- Seals a tap's shank where it passes through a glass jar's wall. One sits on each side of the glass, so 200,000 a year are needed.
- Datum: the hole's axis.
- Glass: a 17 mm hole in a flat 33 mm in diameter.
- Shank: 16 mm in diameter, threaded toward its end; the part must pass over the thread.
- Hard faces that press on it: a 30 mm flange outside, a 29 mm nut inside.
- The nut is tightened by hand. Glass and flange may not be quite parallel.
- It keeps the plastic parts off the glass, and its friction stops the tap from turning.
- In contact with cold, acidic drinks at up to 40 °C.

A plain ring is enough here, because both sides are flat and the nut supplies the force. I choose food-grade silicone, cut from strip on a steel-rule die, with hole and outline in one stroke.

The 16 mm hole fits the shank closely and centres the ring on it. The outside is 29 mm, which matches the nut, stays within the flange and leaves 2 mm of the glass flat all round. The web is then 6.5 mm wide.

It is 5 mm thick, to be tightened to about 4 mm. That 20% squeeze is enough to seal, and the 1 mm of travel takes up faces that aren't parallel. The web stays wider than it is thick, so the ring presses flat and doesn't roll over. The same piece serves both sides.

The model, in CadQuery:

```python
"""Wall washer."""

import cadquery as cq

SHANK_D = 16
WASHER_D = 29
WASHER_T = 5

result = (
    cq.Workplane("XY")
    .circle(WASHER_D / 2)
    .circle(SHANK_D / 2)
    .extrude(WASHER_T)
)
```
